On top of a capacitor's drive housing, a thrust bearing and the collar of a lead screw lie in an open recess. I need the cover that shuts it and stops the screw from lifting out.

The housing's top face is zero. It is 25.4 mm across, with a 14.05 mm recess and two M2 tapped holes, 5 mm deep, on a 19 mm circle. The collar is 13.5 mm across and its top lies at −0.3 mm. A 6.33 mm shaft turns through the middle and must not rub. A coupling turns above, from +15 mm up. Keep within 31 mm across, as a fibre lead passes outside that.

In normal work the collar is pulled down and the cover carries nothing. If the controller drives on against the home stop, the screw pushes up with an estimated 400 N at most. The surroundings are room air and up to 110 °C. Plan for 1,500 pieces a year.

In service this is only a lid, and the 400 N fault load sets its strength. I mould it in PBT with 30% glass, which stays fairly stiff at 110 °C.

The base is a disc 26 mm across and 3 mm thick. Its 7 mm bore clears the shaft by about 0.33 mm all round and still covers most of the collar. Two 2.2 mm holes take M2 × 6 screws, which reach 3 mm into the housing's threads.

Under the fault load each screw holds 200 N. The disc bends between them: 200 N × 5.2 mm over a section of 28.5 mm³ gives about 36 MPa. This plastic bears roughly 65 MPa in tension at 110 °C. A 2 mm disc would be too weak: its section is only 12.7 mm³, and the stress would be about 80 MPa. The cover must be tested at 110 °C, and driving on against the stop remains a fault to avoid.

A windowed latch and four lugs stand on the disc, the tallest ending 3.7 mm below the coupling. Moulding forms them together with it. They have 0.5° of draft, the mould parts at the flat underside, and one side slide forms the window.

CAD program (OpenSCAD, mm):

```openscad
// Crown. Covers the bearing and keeps the screw's collar in the housing.

$fn = 96;
eps = 0.01;

SCREW_CLEAR = 2.2;
CROWN_D = 26;
CROWN_T = 3;  // bears the fault load at 110 C
CROWN_ANGLE = -53;
DRAFT = 0.5;
CROWN_BORE = 7;
CROWN_PCD = 19;
CROWN_SCREW_ANGLE = -105;
// angle, inner radius, outer radius, arc, height
LUGS = [[0, 11.5, 12.8, 37, 8.3], [-125, 8.8, 10.9, 18, 8.3], [-52, 11.7, 12.8, 11, 2.5],
        [36, 11, 12.8, 24, 2.2], [104, 11.5, 12.8, 28, 2.2]];
WINDOW_W = 4.6;
WINDOW_H = 6.6;

// Ring sector centred on +x, with draft on all four walls
module lug(inner, outer, arc, height) {
    inset = height * tan(DRAFT);
    intersection() {
        rotate_extrude()
            polygon([[inner, -eps], [outer, -eps], [outer - inset, height], [inner + inset, height]]);
        intersection_for(side = [0, 1])
            mirror([0, side, 0])
                rotate([0, 0, arc / 2])
                    rotate([DRAFT, 0, 0])
                        translate([0, -CROWN_D, -1])
                            cube([CROWN_D, CROWN_D, height + 2]);
    }
}

module lugs() {
    difference() {
        for (l = LUGS)
            rotate([0, 0, l[0]])
                lug(l[1], l[2], l[3], l[4]);
        // Window
        translate([0, -WINDOW_W / 2, -1])
            cube([CROWN_D, WINDOW_W, WINDOW_H + 1]);
    }
}

difference() {
    union() {
        cylinder(d = CROWN_D, h = CROWN_T);
        translate([0, 0, CROWN_T])
            lugs();
    }
    // Bore
    translate([0, 0, -eps])
        cylinder(d = CROWN_BORE, h = CROWN_T + 2 * eps);
    // Screw holes
    for (i = [0, 1])
        rotate([0, 0, CROWN_SCREW_ANGLE - CROWN_ANGLE + i * 180])
            translate([CROWN_PCD / 2, 0, -eps])
                cylinder(d = SCREW_CLEAR, h = CROWN_T + 2 * eps);
}
```
